A robot vacuum sweeps dirt out of corners with a small brush that spins under its front corner. Design the hub that carries the bristles. Heights are from the floor, radii from the motor's shaft, in mm.
- Shaft: 5 mm square from 12.7 down to 9, with an M3 thread in its end. Above 12.7 it is 7 round.
- Bristles: four bought tufts, 2.6 thick, evenly spaced, centred at height 10.3, inner ends at radius 5.6. They stay in for life.
- 180 rpm; 0.03 N m, 0.1 in a jam.
- Chassis underside at 13.5; next fixed part at radius 18.
- Door sills up to 13 high pass beneath, and hair winds round whatever turns. The roller guard beside the hub meets a sill first: when a 13 mm one, met head-on, reaches the hub's rim, the robot has risen by 1.1.
- The user takes it off with one screwdriver.
- Yearly need: 100,000.

A sill must lift the hub, not catch it, so its underside is a cone right up to the top edge: radius 8 at 5.5 mm above the floor, growing to 15 at 12.7, which is 0.8 below the chassis. An upright rim of 2 mm would catch: with the robot raised by 1.1 mm, a square 13 mm sill comes at 11.9, 1.2 mm above the edge of a cone that ends at 10.7. Here it meets the cone instead, at radius 14.2 and on a slope of 46 degrees. The hollow's outer wall leans with the cone, from radius 7.1 at its floor to 12.2 at the top, and so keeps 2 mm of wall. How the hub takes a sharp 13 mm sill has to be tested.

I mould it in nylon, which is tough enough for knocks against sills. A square socket, 5.16 mm wide at its mouth and 3.7 mm deep, takes the torque, and one M3 screw from below only holds the hub on.

The tufts lie in four grooves that open upward and widen by 3 degrees a side. They are laid in from above and glued, and the mould's core forms the grooves without slides.

Between the grooves the hub is hollowed from the top, down to 2 mm from the foot. That leaves four arms, 5.5 mm wide at the hollow's floor and 5.35 at the top, round the tufts and avoids thick sections that would sink.

The part in FreeCAD (millimetres):

```python
"""Brush hub. A cone right up to its top edge, so that it rides up a sill."""

from math import radians, tan
import FreeCAD as App
import Part
from FreeCAD import Vector

DRAFT = 1
RIB_DRAFT = 0.6
SHUT_OFF = 3
BRUSH_HUB_D = 30
BRUSH_FOOT = 5.5
TUFTS = 4
TUFT_D = 2.6
TUFT_Z = 10.3
FLOOR = 13.5
BRUSH_TOP = FLOOR - 0.8


def lean(height, draft=DRAFT):
    return height * tan(radians(draft))


def rect(x0, x1, y0, y1, z):
    return Part.makePolygon([Vector(x0, y0, z), Vector(x1, y0, z), Vector(x1, y1, z), Vector(x0, y1, z), Vector(x0, y0, z)])


def drafted(x0, x1, y0, y1, start, end, draft=DRAFT):
    """Extrudes a rectangle from one level to another; it narrows by the draft on the way."""
    d = lean(abs(end - start), draft)
    return Part.makeLoft([rect(x0, x1, y0, y1, start), rect(x0 + d, x1 - d, y0 + d, y1 - d, end)], True, True)


def around(shape):
    """The shape once for each tuft."""
    return [shape.rotated(Vector(0, 0, 0), Vector(0, 0, 1), 360 * k / TUFTS) for k in range(TUFTS)]


def tuft_grooves():
    """The grooves in which the tufts are glued, run out past the hub's rim."""
    half = TUFT_D / 2 + 0.03
    wide = half + lean(BRUSH_TOP - TUFT_Z, SHUT_OFF)
    x = 5.5
    left, right = Vector(x, -half, TUFT_Z), Vector(x, half, TUFT_Z)
    bottom = Part.Arc(left, Vector(x, 0, TUFT_Z - half), right).toShape()
    sides = Part.makePolygon([right, Vector(x, wide, BRUSH_TOP), Vector(x, -wide, BRUSH_TOP), left])
    profile = Part.Face(Part.Wire([bottom] + sides.Edges))
    return around(profile.extrude(Vector(BRUSH_HUB_D / 2 + 3 - x, 0, 0)))


r, top, low = BRUSH_HUB_D / 2, BRUSH_TOP, BRUSH_FOOT
hub = Part.makeCone(8, r, top - low, Vector(0, 0, low))

base, depth = Vector(0, 0, low + 2), top - low - 2
hollow = Part.makeCone(7.1, r - 2.8, depth, base)  # leaves 2 of wall, square to the cone
hollow = hollow.cut(Part.makeCone(4.6, 4.4, depth, base))
for arm in around(drafted(3.5, r, -2.8, 2.8, low, top)):
    hollow = hollow.cut(arm)
hub = hub.cut(hollow)

for groove in tuft_grooves():
    hub = hub.cut(groove)
hub = hub.cut(drafted(-2.58, 2.58, -2.58, 2.58, top, low + 3.5, RIB_DRAFT))
hub = hub.cut(Part.makeCylinder(6 / 2, 1.5, Vector(0, 0, low)))
hub = hub.cut(Part.makeCylinder(3.2 / 2, top - low, Vector(0, 0, low)))

result = hub.removeSplitter()
Part.show(result)
```
